- Separates steam from the piston of a door lock, and pushes that piston when a steriliser's chamber is under pressure.
- Datum, mm: floor of a round recess, 34.4 across and 1.6 deep, in the lock's body. Heights count toward the steam side.
- Piston: flat face 17 across, at +2.75 at rest and -2.75 when locked. A spring holds it back with 3 N at rest and 4 N locked. It should be home at about 0.1 bar.
- Body inside the recess: a cone from 28 across at 0 to 17.5 at -2.75.
- Cap on the steam side: a lip, 28 to 29 across, at +0.8; inside it a dish that narrows to 17.5 at +3.8. Steam enters through a 2 mm hole in the middle of the dish.
- Range -0.9 to 2.8 bar, steam at 134 °C.
- 2,000 a year.

At 0.1 bar there is little force to spend. The mean area, at 22.5 mm diameter, is 398 mm², which gives 0.01 × 398 = 4 N, just the spring's load. Stretching rubber would use that up. A flat sheet would have to stretch its free ring from 5.5 to 7.8 mm to follow the whole stroke. So I mould it as a dish, 2.75 mm high, half the stroke: it turns inside out and has the same length at both ends. Halfway it passes through flat, and its ring is squeezed from 6.1 to 5.5 mm. That is far less than the flat sheet's stretch, but it takes force too, and so does bending the ring's edges the other way, which lasts to the end of the stroke. At 0.1 bar the spring leaves 0.5 N halfway and none at the end. So the piston gets home somewhat above 0.1 bar; how far above is still to be measured on the first mouldings. It needs no deep fold.

Silicone stands the steam and stays soft. The web is 0.8 mm thick and fills the gap under the cap's lip. The bead is 2 × 2 mm and is squeezed to 1.6; beside the lip the recess offers 2.7 × 1.6 = 4.3 mm² for its 4.

Four pips, 0.25 mm high, hold the crown off the dish. Without them steam would act only on the 2 mm hole, and 3 N over 3.1 mm² takes nearly 10 bar.

It is compression-moulded, with the parting line at the bead.

The model, in build123d:

```python
"""Diaphragm. A dish without a fold, which lies in the cap at rest. Its bead is squeezed from 2 to 1.6; four pips let the steam behind its crown."""

import math
from build123d import *

PIN_CLEAR = 1.5
NOTCH = 4
CAP_LIP = 29
LOCK_BORE = 28
PISTON_D = 17
LOCK_STROKE = PIN_CLEAR + NOTCH
CROWN_Z = LOCK_STROKE / 2
WEB = 0.8
PIP = 0.25
LOW = (Align.CENTER, Align.CENTER, Align.MIN)
Z = Vector(0, 0, 1)


def on(at, z, x=None):
    """The place at a point, with its z axis along z."""
    return Plane(at, x_dir=x, z_dir=z).location


def outline(*corners):
    """A face through corners (x, y) and rounded corners (x, y, radius)."""
    with BuildSketch(mode=Mode.PRIVATE) as shape:
        with BuildLine():
            Polyline(*[c[:2] for c in corners], close=True)
        make_face()
        for x, y, radius in (c for c in corners if len(c) > 2):
            fillet(shape.vertices().sort_by_distance((x, y))[0], radius)
    return shape.sketch


def turned(*corners, mode=Mode.ADD):
    """Revolves corners (radius, z) about z."""
    revolve(Plane.XZ * outline(*corners), Axis.Z, mode=mode)


def rods(d, length, way, places, mode=Mode.ADD):
    with Locations(*[on(p, way) for p in places]):
        Cylinder(d / 2, length, align=LOW, mode=mode)


def polar(radius, angle):
    return radius * math.cos(math.radians(angle)), radius * math.sin(math.radians(angle))


inner, outer, bead = PISTON_D / 2, LOCK_BORE / 2, (CAP_LIP / 2 + 0.1, CAP_LIP / 2 + 2.1)
with BuildPart() as diaphragm:
    turned((0, CROWN_Z), (inner, CROWN_Z, 1), (outer - 0.2, 0, 1.8), (bead[1], 0), (bead[1], 2), (bead[0], 2), (bead[0], WEB), (outer, WEB, 1), (inner + 0.2, CROWN_Z + WEB, 1.8), (0, CROWN_Z + WEB))
    rods(1.6, WEB + PIP, Z, [(*polar(4, angle), CROWN_Z) for angle in range(0, 360, 90)])

result = diaphragm.part
```
